- Stiffens the floor, walls and lid of a dry underwater hull against 0.5 MPa from outside.
- Heights run from the floor's inner face, widths from the centre plane.
- Walls: inner faces at ±194, with a 10 mm inside radius to the floor. A rim lies on them, underside at 194.
- Lid: underside at 204, free to lift off.
- Ribs stand every 100 mm along the hull.
- Motors, 80 square, pass at ±126, centred 104 high.
- An equipment tray lies from 36 to 40 high and reaches ±150. At each rib it crosses, it has an opening 32 wide and 22 long on the centre plane.
- Leaked water must run along the floor to a probe.
- Inside is dry air. 280 a year.

Each rib carries a strip of floor 100 mm long and 388 wide, 19.4 kN. A plain beam over that span would have to be deep, and the motors leave no room. So the rib is a shallow U, 24 mm deep, with a middle post through the tray's opening. The post props the lid, which is pushed the other way.

It takes about half the load, 9.7 kN on 20 x 10 mm, or 48 MPa. Welded 5052 yields at about 80, which leaves a factor of 1.6. The post ends 0.1 mm below the lid, so the lid seats on its rim first and touches the post under pressure. Neither laser nor welding holds 0.1 mm, and a post that stands too high would keep the lid off its seal. So the blank's post is cut 2 mm long, and faced in the welded hull in one setting with the rim.

I laser cut the rib from 10 mm 5052 sheet, which welds to the hull without a change of alloy. Radii of 50 mm at the walls and 20 mm at the post spread the stress in the corners, and the larger ones still clear the motors by about 3 mm. Two half-round notches in the foot let water through.

The part in OpenSCAD (millimetres):

```openscad
// Hull rib, as finished in the welded hull. x runs across from the centre plane and y up, with the floor's inner face at y = 106. stock is the extra length of the post for facing: 2 for the laser-cut blank, 0 when finished.

$fn = 192;
eps = 0.01;

SIDES = [-1, 1];
HULL_Y = 200;
HULL_FLOOR = 100;
HULL_TOP = 300;
HULL_T = 6;
HULL_BEND = 10;
RIB_T = 10;
RIB_DEPTH = 24;
RIB_POST = 20;
BILGE_HAUNCH = 50;
POST_HAUNCH = 20;
LIMBER_Y = 72;
RIM_T = 15;
LID_Z = HULL_TOP + RIM_T;
LID_SPIGOT = 5;
POST_GAP = 0.1;
POST_TOP = LID_Z - LID_SPIGOT - POST_GAP;
RIB_WALL = HULL_Y - HULL_T - 0.2;
RIB_TOP = HULL_FLOOR + HULL_T + RIB_DEPTH;

stock = 0;

floor_y = HULL_FLOOR + HULL_T;
leg = HULL_Y - HULL_T - RIB_DEPTH;

// The outside of the rib, rounded to clear the bends of the hull.
module plate() {
    r = HULL_BEND + 0.5;
    hull() {
        for (s = SIDES)
            translate([s * (RIB_WALL - r), floor_y + r])
                circle(r);
        translate([-RIB_WALL, HULL_TOP - 1])
            square([2 * RIB_WALL, 1]);
    }
}

// The open space between the post and the right leg, with a haunch at each foot.
module bay() {
    hull() {
        translate([RIB_POST / 2 + POST_HAUNCH, RIB_TOP + POST_HAUNCH])
            circle(POST_HAUNCH);
        translate([leg - BILGE_HAUNCH, RIB_TOP + BILGE_HAUNCH])
            circle(BILGE_HAUNCH);
        translate([RIB_POST / 2, HULL_TOP])
            square([leg - RIB_POST / 2, eps]);
    }
}

// It is welded to the tub all round the bilge. Its middle post stops just short of the lid, and props it once the water bears on it.
module rib(stock) {
    linear_extrude(RIB_T)
        difference() {
            union() {
                plate();
                translate([-RIB_POST / 2, floor_y])
                    square([RIB_POST, POST_TOP + stock - floor_y]);
            }
            bay();
            mirror([1, 0]) bay();
            for (s = SIDES)  // a leak runs through to the probe
                translate([s * LIMBER_Y, floor_y])
                    circle(5);
        }
}

rib(stock);
```
